- Joins a pair of robot legs to the servo that swings them about a vertical axis.
- Datum: the servo axis and the top face of its horn.
- Horn: 20 mm disc with four M3 threads on a 14 mm circle. A centre screw with a 5.7 mm head stands on it.
- Leg frame: a channel 20 mm wide, centred on the axis. Its rear wall, 8 to 10 mm behind the axis, comes down to 2 mm above the horn and must rest there, so that the legs stand level.
- Two M3 screws enter the frame's front face 15 mm above the horn, 10 mm to each side. A gap of 2 mm is free between that face and a cover plate.
- Loads: 0.9 N m about the axis; one foot presses up with 2.2 N, 70 mm to the side.
- 400 needed each year.

The legs must be level by contact, not by the play of their screws. An angle does this: the frame's rear wall stands on its floor, and the screws only pull the frame against its upright.

It is 2 mm 5052 aluminium, laser-cut and bent once, 30 mm long, 24 wide and 20 high. Two millimetres fills both gaps that the neighbours leave. The floor reaches 12 mm behind the axis, so the wall stands on it with its full thickness.

The holes in the upright are 3.8 mm. They let a 3 mm screw sit up to 0.4 mm off centre, enough for the wall to come down on the floor before the screws are tightened.

A 6 mm hole drops over the head of the horn's centre screw and centres the part. I use only the two horn threads to the sides. A screw in the rear one would put its head under the frame's wall, and in the front one against the bend.

The part in build123d (millimetres):

```python
"""Horn bracket. An angle on a yaw horn. The hip channel stands on its floor, which sets the arch level, and is screwed to its upright."""

from build123d import *

T = 2
BEND_R = 2
HOLE = 3.2  # clearance for M3
GRID = 10
EDGE = 5  # hole centre to plate edge
CORNER = 2
EAR_T = 2.5
HORN_TOP = 16.5
HORN_R = 7  # four M3 holes on the 14 mm circle
HORN_SCREW_HOLE = 6  # the head of the centre screw is the pilot of what sits on a horn
CRADLE_Z = 32  # top of the yaw cradles; their servos hang under it by the ears
EAR_Z = CRADLE_Z - T - EAR_T
HIP_Z = 59  # row of hip screws
HIP_W = 20
HOOD_SCREW_Y = GRID
BRACKET_L, BRACKET_HOLE = 30, 3.8  # the wide holes let the channel's foot come down on the bracket's floor
BRACKET_Z = EAR_Z + HORN_TOP
BRACKET_ROW = HIP_Z - BRACKET_Z


def rounded(corners):
    """An outline through (x, y, radius), listed anticlockwise."""
    with BuildSketch() as outline:
        Polygon(*[(x, y) for x, y, _ in corners], align=None)
        for x, y, radius in corners:
            if radius:
                fillet(outline.vertices().sort_by_distance((x, y, 0))[0], radius)
    return outline.sketch


def section(width, height, sides=(-1, 1)):
    """A bent section across X: its base on z = 0, with a flange rising on each of these sides."""
    outer, half = BEND_R + T, width / 2
    right = [(half, 0, outer), (half, height, 0), (half - T, height, 0), (half - T, T, BEND_R)]
    left = [(-y, z, r) for y, z, r in reversed(right)]
    return Plane.YZ * rounded((right if 1 in sides else [(half, 0, 0), (half, T, 0)]) + left)


def flange_corners(part):
    return part.edges().filter_by(Axis.Y).group_by(Axis.Z)[-1]


width = HIP_W + 2 * T
with BuildPart() as bracket:
    extrude(section(width, BRACKET_ROW + EDGE, sides=(-1,)), BRACKET_L / 2, both=True)
    fillet(flange_corners(bracket) + bracket.edges().filter_by(Axis.Z).group_by(Axis.Y)[-1], CORNER)
    with BuildSketch():
        Circle(HORN_SCREW_HOLE / 2)
        with GridLocations(2 * HORN_R, 0, 2, 1):
            Circle(HOLE / 2)
    extrude(amount=T, mode=Mode.SUBTRACT)
    with BuildSketch(Plane.XZ):
        with Locations((-HOOD_SCREW_Y, BRACKET_ROW), (HOOD_SCREW_Y, BRACKET_ROW)):
            Circle(BRACKET_HOLE / 2)
    extrude(amount=width / 2, mode=Mode.SUBTRACT)

result = bracket.part
```
